- Dummy control desk in the cabin of a model submarine, seen through a clear dome. One a year, for looks only; it bears no load and stays dry.
- Stands on a flat floor, 1.2 mm thick, with a 2.4 mm hole on the centreline to locate it. A boss under the floor closes the hole, which is 1.3 mm deep.
- Datum is that hole. The pilot's seat begins 24.5 mm behind it and faces it.
- The dome's axis runs 11.5 mm above the floor. The dome's inner radius is about 24 mm at 4 mm behind the hole and 17 mm at 4 mm ahead of it.
- Carries a black instrument plate, 9 mm wide, 6 mm high and 1 mm thick, which faces the pilot and should be at the height of his chest, 10 to 17 mm above the floor.

Nothing here is stressed, so the shape follows the view and the dome. I print it in nylon and paint it. It is one side profile, 10 mm wide, so the 9 mm plate has a margin of 0.5 mm on each side.

The foot is 9 mm long, centred on a peg 2 mm thick and 1.2 mm long that just fills the floor's thickness. The desk rises to 16.5 mm. Its upper face toward the pilot is upright from 10 to 16.5 mm, which gives the 6 mm plate a flat seat for glue. Below it the profile steps out again like a desk's edge.

Toward the nose the dome closes in, so the front is only 6 mm high at the foot and slopes back as it rises. The tightest place is the foot's front corners, at a radius of sqrt(11.5² + 5²) = 12.5 mm, where the dome still leaves about 4 mm.

The part in CadQuery (millimetres):

```python
"""Console. z = 0 is the floor; x runs from the foot's front edge toward the pilot, with the floor's hole at x = 4.5."""

import cadquery as cq

PEG_D = 2
PEG_L = 1.2
CONSOLE_W = 10
CONSOLE_PEG = 4.5
PANEL_X = 7.5


def peg():
    return cq.Workplane("XY").circle(PEG_D / 2).extrude(-PEG_L)


console = (
    cq.Workplane("XZ")
    .polyline([(0, 0), (9, 0), (8.5, 7), (6.5, 9), (PANEL_X, 10), (PANEL_X, 16.5), (5, 16.5), (3.5, 8), (0, 6)])
    .close()
    .extrude(CONSOLE_W / 2, both=True)
    .union(peg().translate((CONSOLE_PEG, 0, 0)))
)

result = console
```
